The moving jaw of a hand-held clamp must close by itself and stay closed whichever way it is held. Its weight can pull it open with 0.17 N·m; give at least twice that when shut. When it is open by 35°, stay below 1 N·m, so that a gloved hand manages it easily.

Measure from the hinge axis. The spring sits on an arbor of 8.5 mm diameter, between lugs whose inner faces are 17.2 mm apart. The flat end walls of both jaws lie 6.9 mm from the axis when shut, one above the pole plane and one below; the spring may bear on them up to 20 mm out. Opening winds it tighter.

A 37 kHz stray field is present, so a magnetic steel would get hot. Oil and swarf too. One per clamp, 2,000 yearly.

A torsion spring round the hinge pushes directly on both jaws. It is coiled from 2 mm austenitic stainless spring wire, which the stray field heats less than carbon steel.

Seven turns on an 11 mm mean diameter give E·d⁴ / (10.8·D·n) = 185,000 × 16 / (10.8 × 11 × 7), about 3,560 N·mm a turn, or 10 N·mm a degree. Wound up 40° when shut, the spring gives about 0.4 N·m; 35° further it gives 0.75 N·m. The bending stress is then 32 × 750 / (π × 2³) = 955 MPa, which hard-drawn wire of this size carries.

When shut, the coil is 13 mm outside, so it clears the end walls by 0.4 mm. It is 9 mm inside and shrinks by about 0.15 mm on opening, so it never grips the arbor. It does lean on one side of it, since both end walls push the legs the same way: about 50 N shut and 90 N open. At 2.1 mm pitch it is 16.5 mm long between the lugs. Two straight 16 mm legs lean in until their tips lie on the end walls.

The program draws the spring in its free shape: legs 137° apart on the jaws' side, 6.88 turns and 11.2 mm mean diameter. In the shut clamp the end walls hold the legs 177° apart, which winds it up by the 40°. Made to that shut shape, it would give nothing when shut, where 0.34 N·m is needed, and the jaw could fall open.

The part in CadQuery (millimetres):

```python
"""Closing spring in its free shape. The shut clamp holds it wound up by 40°. Z is the hinge axis."""

from math import asin, atan2, cos, degrees, hypot, radians, sin, tan
import cadquery as cq

JAW_H = 44
JAW_DRAFT = 0.75
HINGE_X = -6.5
SPRING_WIRE, SPRING_R, SPRING_PITCH, SPRING_TURNS, SPRING_LEG = 2, 5.5, 2.1, 7, 16  # 390 N mm shut, 750 N mm open
SPRING_WINDUP = 40  # degrees, from the free shape to the shut clamp, where the radius and turns above hold


def slant(height, angle):
    return height * tan(radians(angle))


def jaw_inset(z):
    return slant(JAW_H - z, JAW_DRAFT)


SPRING_LEAN = degrees(asin((jaw_inset(SPRING_LEG) - HINGE_X - SPRING_WIRE / 2) / hypot(SPRING_LEG, SPRING_R)) - atan2(SPRING_R, SPRING_LEG))
SPRING_WRAP = 360 * SPRING_TURNS - 2 * SPRING_LEAN
FREE_WRAP = SPRING_WRAP - SPRING_WINDUP
FREE_R = SPRING_R * SPRING_WRAP / FREE_WRAP  # the same length of wire in fewer turns


def spring_path():
    height = SPRING_PITCH * FREE_WRAP / 360
    coil = cq.Wire.makeHelix(SPRING_PITCH, height, FREE_R, center=cq.Vector(0, 0, -height / 2)).Edges()[0]
    start, end = coil.startPoint(), coil.endPoint()
    wrap = radians(FREE_WRAP)
    first_leg = cq.Edge.makeLine(start - cq.Vector(0, SPRING_LEG, 0), start)
    last_leg = cq.Edge.makeLine(end, end + cq.Vector(-sin(wrap), cos(wrap), 0) * SPRING_LEG)
    return cq.Wire.assembleEdges([first_leg, coil, last_leg])


path = spring_path()
spring = (
    cq.Workplane("ZX", origin=(FREE_R, -SPRING_LEG, -SPRING_PITCH * FREE_WRAP / 720))
    .circle(SPRING_WIRE / 2)
    .sweep(path, transition="transformed")
)

result = spring
```
